Design the fork that carries one end wheel of a small pool cleaner and lets the owner set its steering by hand, in 5° steps to 20° each way.

Datum: the swivel axis and the tray's flat underside.
- Tray: a 14.5 mm bore on the axis, narrowing to 14.3 mm, opens onto a flat face 8.5 mm up. Inboard, an arc-shaped slot runs from radius 14.6 mm to a toothed wall, with crests at 17.25 mm and roots at 18.15 mm. It is open to 11.5 mm up; its ends lie 2.3 mm beyond the 20° lines.
- Wheel: 36 mm across, 16 mm wide, axis 25 mm below the datum and 3 mm outboard.
- Axle: 4 mm steel pin, pushed in from one side.
- Walls stand 22 mm from the swivel, inboard and to both sides.

Loads: 30 N upward when set down on land; about 1 N sideways in use. Chlorinated water and sand. 80,000 a year.

The fork must turn, hold its setting and clip in without tools, so one piece has to be bearing, snap and spring. Moulded acetal does all three; how long it stands the chlorine is to be tested.

A 3 mm plate bears on the tray's underside and takes the 30 N. Two curved prongs, 14 mm across, turn in the bore; their 0.7 mm barbs hook over its upper face with 0.3 mm of play. The plate is open under each barb, so steel reaches it without a slide.

The pawl stands inboard, 1.5 mm thick and 4.4 mm wide. Its nose springs about 0.7 mm from notch to notch. Over 10.25 mm of length that strains it by 3 × 1.5 × 0.7 / (2 × 10.25²) = 1.5%, and takes about 6.5 N. The slot's ends stop it at 20°.

The cheeks leave about 17 mm for the 16 mm wheel. One hole is 4.1 mm, to pass the axle; the far one is 3.9 mm, to grip it. Side pins in the mould form both.

The part in build123d (millimetres):

```python
"""Guide fork. Turned by hand to suit the pool: it bends the run on which it leads. The pawl's nose springs 0.7 from notch to notch.

The z axis is the swivel, and +x points outboard. The tray's underside lies at z = 45 (FORK_TOP), not at 0.
z = 0 is the floor under the cleaner's side wheels. These are 40 across (WHEEL_D), and their axles lie as high as this fork's.
"""

from math import cos, radians, sin, tan
from build123d import *

DRAFT, FINE_DRAFT = 0.7, 0.55  # ribs, bosses and bores; deep or fitting faces
ENDS = (0, 180)
WHEEL_D = 40
AXLE_D = 4
TRAIL = 3
FORK_GAP, CHEEK_T, CHEEK_W, FORK_TOP, FORK_PLATE = 17, 2.8, 24, 45, 3
BARB_Z = 53.8
PRONG_T = 1.6
BARB = 0.7
GUIDE_SOCKET_D = 14
PAWL_R = 16.7
PAWL_W = 4.4
PAWL_T = 1.5
PAWL_TOP = 56.5
NOSE_Z = 54
TOOTH_ROOT = 18.15


def polar(r, angle):
    return r * cos(radians(angle)), r * sin(radians(angle))


def rounded_path(points, radii, close=True):
    """Straights and arcs through the corner points, in order."""
    ends, arcs = [], []
    for before, at, after, r in zip(points[-1:] + points, points, points[1:] + points[:1], radii):
        a, b = (before - at).normalized(), (after - at).normalized()
        half = radians(a.get_angle(b)) / 2
        run = r and r / tan(half)
        ends.append((at + a * run, at + b * run))
        arcs.append(r and Edge.make_three_point_arc(ends[-1][0], at + (a + b).normalized() * (r / sin(half) - r), ends[-1][1]))
    lines = [Edge.make_line(p[1], q[0]) for p, q in zip(ends, ends[1:] + ends[:1])]
    edges = [edge for pair in zip(arcs, lines) for edge in pair if edge]
    return edges if close else edges[:-1]


def rounded_edges(corners):
    return rounded_path([Vector(c[:2]) for c in corners], [c[2] for c in corners])


def rounded(corners):
    return Face(Wire(rounded_edges(corners)))


def oblong(x, y, r=0, at=(0, 0)):
    return rounded([(at[0] + sx * x / 2, at[1] + sy * y / 2, r) for sx, sy in ((1, -1), (1, 1), (-1, 1), (-1, -1))])


def drafted(outline, z0, z1, draft=DRAFT):
    """Outlines raised from z0, where they have their size, to z1, where the draft has made them smaller."""
    rise, solids = (0, 0, abs(z1 - z0)), []
    for face in outline if isinstance(outline, list) else outline.faces():
        face = face if face.normal_at().Z > 0 else -face
        solid = Solid.extrude_taper(face, rise, draft) if draft else Solid.extrude(face, rise)
        solids.append(Pos(0, 0, z0) * (solid if (solid.center().Z > 0) == (z1 > z0) else solid.mirror(Plane.XY)))
    return solids


def turned(profile):
    """A solid of revolution from (radius, height) or (radius, height, corner radius) points."""
    return Solid.revolve(Plane.XZ * rounded([(*p, 0)[:3] for p in profile]), 360, Axis.Z)


def both_ways(outline, half, draft=DRAFT):
    """An outline drawn out to both sides of its parting plane with draft."""
    return drafted(outline, 0, half, draft)[0].fuse(*drafted(outline, 0, -half, draft)).solid()


def across(profile, half, draft=DRAFT):
    """A profile in XZ, drawn out to both sides of y = 0."""
    return [Rot(90, 0, 0) * both_ways(rounded([(*p, 0)[:3] for p in profile]), half, draft)]


def around(shapes, angles):
    return [Rot(0, 0, a) * s for a in angles for s in (shapes if isinstance(shapes, list) else [shapes])]


def bore_y(d, x, z, long):
    return Solid.make_cylinder(d / 2, long, Plane((x, -long / 2, z), z_dir=(0, 1, 0)))


def sector(r0, r1, half):
    return Face(Wire([Edge.make_three_point_arc(*[polar(r0, a) for a in (half, 0, -half)]), Edge.make_line(polar(r0, -half), polar(r1, -half)),
                      Edge.make_three_point_arc(*[polar(r1, a) for a in (-half, 0, half)]), Edge.make_line(polar(r1, half), polar(r0, half))]))


def axle_holes(x):
    return [Pos(0, side * 20, 0) * bore_y(AXLE_D + play, x, WHEEL_D / 2, 40) for side, play in ((1, 0.1), (-1, -0.1))]


def fork_legs(x):
    """The two cheeks that carry the axle at x."""
    low, under = WHEEL_D / 2 - 8.5, FORK_TOP - FORK_PLATE
    with BuildPart() as legs:
        add(drafted([oblong(CHEEK_W + 4, CHEEK_T + 0.3, at=(x, s * (FORK_GAP + CHEEK_T) / 2)) for s in (1, -1)], under, low - 1, FINE_DRAFT))
        add(across([(x - CHEEK_W / 2 + 0.5, low, 8), (x + CHEEK_W / 2 - 0.5, low, 8), (x + CHEEK_W / 2, under + 1), (x - CHEEK_W / 2, under + 1)], 20, 0), mode=Mode.INTERSECT)
        add(axle_holes(x), mode=Mode.SUBTRACT)
    return legs.part


def prong(at):
    """Section of a snap prong whose outer face stands at radius or distance `at`."""
    return [(at - PRONG_T - 0.3, FORK_TOP - 0.5), (at - 0.12, FORK_TOP - 0.5), (at, BARB_Z), (at + BARB, BARB_Z), (at + BARB - 0.03, BARB_Z + 0.5), (at - 0.6, BARB_Z + 3), (at - PRONG_T + 0.1, BARB_Z + 3)]


def guide_window():
    return sector(GUIDE_SOCKET_D / 2 - 0.13, GUIDE_SOCKET_D / 2 + BARB + 0.6, 42)


with BuildPart() as fork:
    add(drafted(oblong(2 * PAWL_R, 26, 3.5), FORK_TOP, FORK_TOP - FORK_PLATE))
    add(fork_legs(TRAIL))
    blade = turned(prong(GUIDE_SOCKET_D / 2)) & drafted(rounded([(2, -1.6, 0), (12, -9.6, 0), (12, 9.6, 0), (2, 1.6, 0)]), FORK_TOP - 1, 60)[0]
    add(around(blade, ENDS))
    add(around(drafted(guide_window(), FORK_TOP, FORK_TOP - FORK_PLATE, 0), ENDS), mode=Mode.SUBTRACT)
    add(drafted(oblong(PAWL_T, PAWL_W, at=(PAWL_T / 2 - PAWL_R, 0)), FORK_TOP, PAWL_TOP, FINE_DRAFT))
    add(drafted(rounded([(0.3 - PAWL_R, -1.35, 0), (0.3 - PAWL_R, 1.35, 0), (0.1 - TOOTH_ROOT, 0, 0.15)]), NOSE_Z, PAWL_TOP, FINE_DRAFT))

result = fork.part
```
